If a robot's shoulder joint overruns, a hardened 12 mm pin travels along a curved groove in an aluminium casting and must be stopped at either end. The groove has a mean radius of 56 mm about the joint, is 13 mm wide and 11 mm deep, and ends round. The pin reaches 10 mm into it. From where the pin's flank must be stopped to the groove's end there are 34 mm along the mean radius. The stop must bear the drive's peak of 433 N m, but give way before the casting in a harder crash, and then be replaced. 600 a year.

The stop has to be strong enough for the drive and weaker than its surroundings. At 56 mm the peak torque is 433 / 0.056 = 7.7 kN.

The block is 11 mm wide and 10 mm thick. It is glued to the groove's floor, as a loose block would slide into the pin's way. The pin stops 1 mm short of the floor, so they overlap over 9 mm. The mean pressure is 7.7 kN / (11 × 9) = 78 MPa. Soft aluminium 1050-H14 bears that and starts to crush at about 100 MPa. Rubber of this size would be squeezed out of the groove.

The block follows the groove's curve and has a round tail that beds into its end under load, which spreads the force on the casting. The nose is cut flat. The block is 34 mm long, less 0.1 mm of play. The 1 mm left at each side gives the metal somewhere to bulge.

It is a plain outline, laser cut from 10 mm sheet.

The part in build123d (millimetres):

```python
"""J2 buffer. It lies in the end of a stop groove, with room to bulge on both sides. The middle of its flat nose is the origin."""

from math import cos, degrees, pi, radians, sin, sqrt
from types import SimpleNamespace as Sizes
from build123d import *

def polar(r, angle, u=0, v=0):
    return u + r * cos(radians(angle)), v + r * sin(radians(angle))


def circle_of(d, count, start=0, centre=(0, 0)):
    return [polar(d / 2, start + 360 * k / count, *centre) for k in range(count)]


J2_AT = (50, 400)  # forward of J1, and above the floor
UPPER_ARM = 340
LEAN = 16
J3_AT = polar(UPPER_ARM, 90 + LEAN)
MOTOR_750 = Sizes(watts=750, rpm=6000, frame=80, corner=7, pilot=70, circle=90, m=6, flange=10, stator=68, brake=32, encoder=21, shaft=19, out=35, plate=6, spacer=14.5, grams=(1500, 560, 520, 120))
MOTOR_400 = Sizes(watts=400, rpm=6000, frame=60, corner=5, pilot=50, circle=70, m=5, flange=7, stator=62, brake=28, encoder=20, shaft=14, out=30, plate=5, spacer=0, grams=(800, 270, 300, 90))
HTD5 = Sizes(pitch=5, cord=0.57, root=1.6, depth=2.2, flank=6, tip=0.48, width=12, back=1.7, toothed=13.5, flange=2, rim=3, flare=0.6, set_screw=4)


def belt_stage(belt, driver, driven, length, level):
    """Teeth of the two pulleys, the belt's length, and where the teeth begin along their axes."""
    free, step = length - belt.pitch * (driver + driven) / 2, belt.pitch * (driven - driver) / pi
    return Sizes(belt=belt, driver=driver, driven=driven, length=length, level=level, centres=(free + sqrt(free**2 - 2 * step**2)) / 4)


BUSH_22 = Sizes(bore=15, d=22, length=16, head=26, head_high=4, reach=6, tight=0.05)  # reach: the nose, which enters the output; tight: the neck in the hub
J2 = Sizes(size=32, ratio=100, hub=58.5, gap=60.5, seat=70, flange=138, thick=11, pilot=113, body=112, spigot=90, face=36, output=80, inner=26, cast=24, shaft=16, grams=(2000, 600, 600),
           fixed=(125, 12, 6, 25), turning=(62, 8, 10, 25), bush=BUSH_22, dowel=(6, 14), seal=(125, 12), cord=1.5, bearing="6814", tight=0.025, slip=0.03, throat=84,
           cover=5, input_bearing="6905", pilot_bearing="6900", support=Sizes(flange=130, thick=11, pilot=92, bore=58, screws=(112, 6, 5, 20)),
           pin=12, pin_length=32, bite=10, pin_at=270, buffer=34, zero_at=90, motor=MOTOR_750, stage=belt_stage(HTD5, 30, 36, 440, 98), plate_level=76, plate_m=6)
J3 = Sizes(size=25, ratio=80, hub=58.5, gap=60.5, seat=68.5, flange=107, thick=8.5, pilot=86, body=85, spigot=67, face=38, output=63, inner=29, cast=27.5, shaft=14, grams=(920, 280, 300),
           fixed=(96, 10, 5, 20), turning=(42, 8, 8, 20), bush=BUSH_22, dowel=(4, 10), seal=(100, 9), cord=1, bearing="6810", tight=0.025, slip=0.03, throat=60,
           cover=4, input_bearing="6804", pilot_bearing="6900", support=Sizes(flange=102, thick=8.5, pilot=67, bore=40, screws=(84, 6, 5, 16)),
           pin=10, pin_length=26, bite=8, pin_at=90, buffer=22, zero_at=210, motor=MOTOR_400, stage=belt_stage(HTD5, 24, 30, 500, 92), plate_level=75, plate_m=5)
GROOVE_PLAY = 1  # a stop groove is so much wider and deeper than its pin needs
for fork in (J2, J3):
    fork.output_screws, fork.dowel_at = circle_of(*fork.turning[:2]), polar(fork.output / 2 - fork.dowel[0], 180 / fork.turning[1])
CHEEK_TILT = 3
J2.motor_at = polar(J2.stage.centres, 260, *J2_AT)
J3.motor_at = polar(J3.stage.centres, 270 + CHEEK_TILT, *J3_AT)
J2.plate_screws, J2.slots = [(-51, -20), (-51, 40), (46, 48)], 80
J3.plate_screws, J3.slots = [(-31, 39), (27, 42), (2, -42)], 90 + CHEEK_TILT


def buffer_angle(joint):
    """From a buffer's nose to the centre of the groove's round end."""
    return degrees((2 * joint.buffer - joint.pin - GROOVE_PLAY) / joint.support.screws[0])


joint = J2

r, width = joint.support.screws[0] / 2, joint.pin - GROOVE_PLAY
angle = buffer_angle(joint) + degrees((GROOVE_PLAY - 0.1) / r)
with BuildPart() as part:
    with BuildSketch():
        SlotArc(Edge.make_three_point_arc(*(polar(r, a, -r) for a in (-5, angle / 2, angle))), width)
        split(bisect_by=Plane.XZ, keep=Keep.BOTTOM)
    extrude(amount=joint.bite)

result = part.part
```
